Please design the holder for the overtravel switch on a travelling carriage. The carriage's vertical front face has two M6 threads side by side, 26 mm apart; take the point midway between them as datum. The switch weighs 150 g and its body is 56 mm wide, 40 high and 40 deep. It has two M5 threads, 24 mm apart and level, and their midpoint must sit 137.5 mm below the datum. The body hangs behind the holder, under the carriage.

A fixed steel flag passes beside the switch with 7 mm of air; its near face is 35 mm sideways from the datum. Under the holder's path an earth lead crosses the deck, its top 179.5 mm below the datum; the highest screw heads lie 193 mm below. That sideways gap must not wander. The carriage accelerates at up to 3 m/s² in a dusty hall. We need 60 a year.

The holder only has to carry 150 g, but it must keep a sideways gap of 7 mm. A flat plate does that without a bend, because both sets of screws point the same way.

I laser-cut it from 5 mm S235, 50 mm wide and 183 mm long. The plate's flat side faces the travel, so its full 50 mm width resists sideways movement. In that direction it is (50/5)² = 100 times as stiff as along the track, where a small movement does no harm.

The edge stays 10 mm clear of the flag. The lower end is 165 mm below the datum, 14.5 mm above the earth lead and 28 mm above the highest screw heads. The lead must be fitted without an upward loop.

Two 6.6 mm holes take the M6 screws and two 5.5 mm holes the M5 screws. The play of the M6 holes lets the switch swing 0.6/26 × 137.5 = 3.2 mm to either side, so set the gap with a 7 mm block against the flag before tightening the screws. Corners have a 5 mm radius. Laser cutting makes outline and holes in one step, so 60 a year need no tool.

The model, in CadQuery:

```python
"""Sensor bracket, drawn lying flat. The origin is the datum on the carriage's face; y is up and z points forward, away from the carriage."""

import cadquery as cq

CLEAR = {3: 3.4, 4: 4.5, 5: 5.5, 6: 6.6, 8: 9, 10: 11, 12: 13.5, 16: 17.5, 20: 22}  # ISO 273
BEAM_H = 200
BEAM_Z = 185
BEAM_TOP = BEAM_Z + BEAM_H / 2
CAM_Z = 240
WAY_T = 15
WAY_TOP = BEAM_TOP + WAY_T
GUIDE_H = 60
CARRIAGE_Z = WAY_TOP + GUIDE_H
CARRIAGE_T = 35
SWITCH_T = 5
SWITCH_W = 50
SWITCH_BOTTOM, SWITCH_TOP = -165, 18
SWITCH_R = 5
SWITCH_DROP = CARRIAGE_Z + CARRIAGE_T / 2 - CAM_Z

result = (
    cq.Workplane("XY", origin=(0, SWITCH_BOTTOM, 0))
    .box(SWITCH_W, SWITCH_TOP - SWITCH_BOTTOM, SWITCH_T, centered=(True, False, False))
    .edges("|Z")
    .fillet(SWITCH_R)
    .faces(">Z")
    .workplane(origin=(0, 0, SWITCH_T))
    .pushPoints([(-13, 0), (13, 0)])
    .hole(CLEAR[6])
    .faces(">Z")
    .workplane(origin=(0, 0, SWITCH_T))
    .pushPoints([(-12, -SWITCH_DROP), (12, -SWITCH_DROP)])
    .hole(CLEAR[5])
)
```
